Thirteen cables and hoses rise through the middle of a robot's slewing drive, which is full of grease. This part keeps the two apart. It stands still in the base while everything round it turns.

Datum is the machined seat in the base, on the slewing axis. Below it, a 70 mm bore runs through a 20 mm wall. From 78 to 186 mm above it, a gear with a 73 mm bore turns round the part. A shaft seal for 70 mm, fixed in the turret, runs on it from 190 to 200 mm. The turret's floor ends at 212 mm. The bundle of leads is 59 mm across and leans over the upper end as it twists by up to 158° each way. Slewing speed is 120°/s. We build 300 a year.

Grease must not pass at either end, and the leads must not chafe. The sleeve is turned from S355 tube with a 62 mm bore, which leaves 1.5 mm round the bundle, and a 4 mm wall.

- The foot is 70.08 mm across and 19 long, pressed into the base's bore. A 75 mm collar, 8 high, stops it on the seat.
- Above the collar it is 70 mm, which gives the seal its track and clears the turning gear by 1.5 mm all round.
- The top ends at 210 mm, 10 past the seal and 2 below the turret's floor.
- The upper mouth is rounded by 2.5 mm, because the leads bear on it; the lower one only needs a 1 mm chamfer.

The seal rubs at 0.035 m × 2.1 rad/s = 0.07 m/s, so the track needs no hardening.

CAD program (CadQuery, mm):

```python
"""Cable sleeve. Its upper mouth is rounded, since the leads lean over it. The seat in the base lies at z = 100, and z runs up."""

import cadquery as cq

WIDE_PRESS = 0.08
SEAL_70_BORE = 70
WELL_FLOOR = 98
WELL_UNDER = 80
SLEEVE_BORE, SLEEVE_TOP, SLEEVE_MOUTH_R = 62, 310, 2.5
COLLAR_D = 75
EDGE = 1

START = WELL_UNDER + 1
SEAT = WELL_FLOOR + 2
COLLAR_TOP = WELL_FLOOR + 10

spigot = (
    cq.Workplane("XY", origin=(0, 0, START))
    .circle((SEAL_70_BORE + WIDE_PRESS) / 2)
    .extrude(SEAT - START)
    .faces("<Z").edges().chamfer(EDGE)
)

collar = (
    cq.Workplane("XY", origin=(0, 0, SEAT))
    .circle(COLLAR_D / 2)
    .extrude(COLLAR_TOP - SEAT)
    .faces("|Z").edges().chamfer(EDGE)
)

tube = (
    cq.Workplane("XY", origin=(0, 0, COLLAR_TOP))
    .circle(SEAL_70_BORE / 2)
    .extrude(SLEEVE_TOP - COLLAR_TOP)
    .faces(">Z").edges().chamfer(EDGE)
)

sleeve = (
    spigot.union(collar).union(tube)
    .faces(">Z").workplane(origin=(0, 0, SLEEVE_TOP)).hole(SLEEVE_BORE)
    .faces("<Z").edges(cq.selectors.RadiusNthSelector(0)).chamfer(EDGE)
    .faces(">Z").edges(cq.selectors.RadiusNthSelector(0)).fillet(SLEEVE_MOUTH_R)
)

result = sleeve
```
